- Job: hold the outer end of a flat cable ribbon against the wall of a round pan, in a robot that turns to and fro through 340°. It also carries the pan's lid.
- Datum: the pan's axis and the top of its floor.
- Pan: inner wall at radius 73.5 mm, rim 25 mm above the floor. The lid lies on the rim.
- Screws: countersunk M3 x 12 at radius 66.7 mm, at 30° and 42°. Two come up through the 4 mm floor, two down through the 3 mm lid.
- Ribbon: soft cables and urethane tubes bonded side by side, 4 mm thick and 24 mm wide, on edge. It should be squeezed by 0.2 mm. It arrives along the wall and turns upward just past 45°.
- The space further in belongs to the ribbon's moving turns, which may brush the clamp.
- Clean room, no grease, 15 to 40 °C.
- Quantity: 300 a year.

A curved shoe centred on the given screws does both jobs. Its outer face must lie at 73.5 - 4 + 0.2 = 69.7 mm to squeeze the ribbon by 0.2 mm. With the screws at 66.7 mm that makes it 6 mm thick, and leaves 1.5 mm of wall beside each M3 thread.

It follows the pan's curve from 27° to 45°, so it grips over about 22 mm of ribbon instead of pinching it at one line. Both ends are fully rounded, so no corner cuts into the soft tubes where the ribbon enters and leaves.

The shoe is 25 mm high, level with the pan's rim, and so supports the lid. Threads enter from both ends, 9 mm deep below and 10 mm above. The 12 mm screws reach 8 and 9 mm into them, a long grip for threads in plastic.

Acetal is chosen because moving ribbon may rub on it dry. It is milled from plate.

The model, in FreeCAD:

```python
"""Ribbon clamp. A shoe that holds the ribbon's outer end to the pan's wall."""

import math
import FreeCAD as App
import Part
from FreeCAD import Vector

UP = Vector(0, 0, 1)
DOWN = Vector(0, 0, -1)


def swung(x, y, angle):
    c, s = math.cos(math.radians(angle)), math.sin(math.radians(angle))
    return x * c - y * s, x * s + y * c


def level(points, z):
    return [Vector(x, y, z) for x, y in points]


PITCH = {2.5: 0.45, 3: 0.5, 4: 0.7, 5: 0.8, 6: 1}
PAN_R = 75.5
PAN_WALL = 2
PAN_ROOM = 25
RIBBON_T = 4
RIBBON_GRIP = 0.2
RIBBON_END = 45
RIBBON_R = PAN_R - PAN_WALL - RIBBON_T / 2
SHOE_T = 6
SHOE_ARC = 18
SHOE_R = RIBBON_R + RIBBON_GRIP - (RIBBON_T + SHOE_T) / 2
SHOE_SCREWS = [swung(SHOE_R, 0, RIBBON_END - back) for back in (3, SHOE_ARC - 3)]


def drill(shape, d, depth, mouths, way=DOWN):
    for mouth in mouths:
        shape = shape.cut(Part.makeCylinder(d / 2, depth, mouth, way))
    return shape


def tap(shape, m, depth, mouths, way=DOWN):
    """A blind thread, with its core hole three pitches deeper."""
    shape = drill(shape, m, depth, mouths, way)
    return drill(shape, m - PITCH[m], depth + 3 * PITCH[m], mouths, way)


def arc_slot(r, start, arc, width):
    end = start + arc
    middle = start + arc / 2
    inner, outer = r - width / 2, r + width / 2
    points = level(
        [
            swung(outer, 0, start),
            swung(outer, 0, middle),
            swung(outer, 0, end),
            swung(r, width / 2, end),
            swung(inner, 0, end),
            swung(inner, 0, middle),
            swung(inner, 0, start),
            swung(r, -width / 2, start),
        ],
        0,
    )
    points.append(points[0])
    edges = [Part.Arc(*points[i:i + 3]).toShape() for i in (0, 2, 4, 6)]
    return Part.Face(Part.Wire(edges))


part = arc_slot(SHOE_R, RIBBON_END - SHOE_ARC, SHOE_ARC, SHOE_T).extrude(UP * PAN_ROOM)
part = tap(part, 3, 9, level(SHOE_SCREWS, 0), UP)
part = tap(part, 3, 10, level(SHOE_SCREWS, PAN_ROOM))

result = part
Part.show(result)
```
